In a glass lifter, this is the fixed half of a telescoping boom. Distances run forwards from its pivot, a 40 mm cross sleeve at 0. It swings between mast posts 110 mm apart, whose pivot sleeves stand proud and leave 102 mm. Two lift actuators push up on a saddle at 400 mm, where the moment reaches 5.6 kN·m. An 80 mm square inner boom slides 600 mm out of the front on pads about 4.7 mm thick, with shims included. The load presses on the lower front pad, which should lie as far forward as possible; the pads' middle is at 949. A 4 mm collar is welded round the front. Each side pad is held on the tips of two M6 screws through collar and wall, 65 mm apart. The upper and the lower pad sit on steel keys inside, each held by two M5 screws 35 mm apart across the boom. Pipe clamps need M5 threads underneath at 315 and 845, 32 mm to each side. An actuator strap needs them at 890, 34 to each side. Rain runs in at the front. The need is 120 a year.

Inner boom and pads ask for about 90 mm inside, and the mast's pivot sleeves allow less than 102 outside. A standard 100 × 5 mm square tube in S355 fits both. At the saddle 5.6 kN·m / 54 cm³ = 104 N/mm².

The front is sawn at 30° with the lower lip forward. That moves the lower pad 29 mm ahead of the middle, to 978, and lengthens the grip on the inner boom by as much. The tail ends 45 mm behind the pivot, with an 8 mm drain underneath, because water gathers there when the boom is raised. The tube's weld seam lies at the bottom and is ground flush under the lower pad. The pads' screw holes are drilled and tapped together with the welded collar, so they line up. Powder coating follows, with threads masked.

CAD program (build123d, mm):

```python
"""Outer boom. The tube's weld seam lies in the bottom face, and is ground flush under the lower wear pad."""

import math
from build123d import *

CLEAR = {3: 3.4, 4: 4.5, 5: 5.5, 6: 6.6, 8: 9, 10: 11, 12: 13.5}  # screw holes
SLEEVE_D = 40
OUTER, OUTER_WALL, OUTER_TAIL, MOUTH, MOUTH_CUT = 100, 5, -45, 977, 30
BOOM_DRAIN, BOOM_DRAIN_AT = 8, 12  # under the tail, and from its end: lets out the rain that runs in at the mouth
COLLAR_LONG = 56
WEAR_PEGS = 65
KEY_SCREWS = 35
TUBE_SADDLE_AT = 890
TUBE_SADDLE_SCREWS = 68
PIPE_CLAMPS_AT = (315, 845)
PIPE_SCREW_Y = 32


def sin(a):
    return math.sin(math.radians(a))


def cos(a):
    return math.cos(math.radians(a))


def tan(a):
    return math.tan(math.radians(a))


def polar(centre, r, a):
    return centre[0] + r * cos(a), centre[1] + r * sin(a)


SIDES = (-1, 1)  # right, left
COLLAR_X = MOUTH - COLLAR_LONG / 2
WEAR_SCREWS = [polar((COLLAR_X, 0), side * WEAR_PEGS / 2, 90 + MOUTH_CUT) for side in SIDES]
FACE_PADS = [COLLAR_X - side * OUTER / 2 * tan(MOUTH_CUT) for side in SIDES]  # under and over the inner boom


def box_tube(wide, high, wall, r=None):
    r = r or 2 * wall
    RectangleRounded(wide, high, r)
    RectangleRounded(wide - 2 * wall, high - 2 * wall, r - wall, mode=Mode.SUBTRACT)


def rod(d, a, b, mode=Mode.ADD):
    way = Vector(b) - Vector(a)
    add(Solid.make_cylinder(d / 2, way.length, Plane(a, z_dir=way)), mode=mode)


def bore(d, a, b):
    rod(d, a, b, Mode.SUBTRACT)


def mouth_plane(x):
    return Plane((x, 0, 0), x_dir=(0, 1, 0), z_dir=(cos(MOUTH_CUT), 0, sin(MOUTH_CUT)))


with BuildPart() as boom:
    with BuildSketch(Plane.YZ.offset(OUTER_TAIL)):
        box_tube(OUTER, OUTER, OUTER_WALL)
    extrude(amount=MOUTH + 2 * OUTER)
    split(bisect_by=mouth_plane(MOUTH), keep=Keep.BOTTOM)
    bore(SLEEVE_D, (0, -OUTER, 0), (0, OUTER, 0))
    bore(BOOM_DRAIN, (OUTER_TAIL + BOOM_DRAIN_AT, 0, 0), (OUTER_TAIL + BOOM_DRAIN_AT, 0, -OUTER))
    for side, x in zip(SIDES, FACE_PADS):  # M6 for the side pads' screws, holes for the keys' screws; M5 for the pipe clamps and the actuator's strap
        for a, z in WEAR_SCREWS:
            bore(6, (a, 0, z), (a, side * OUTER, z))
        for y in (-KEY_SCREWS / 2, KEY_SCREWS / 2):
            bore(CLEAR[5], (x, y, 0), (x, y, side * OUTER))
        for a, y in [(a, PIPE_SCREW_Y) for a in PIPE_CLAMPS_AT] + [(TUBE_SADDLE_AT, TUBE_SADDLE_SCREWS / 2)]:
            bore(5, (a, side * y, 0), (a, side * y, -OUTER))

result = boom.part
```
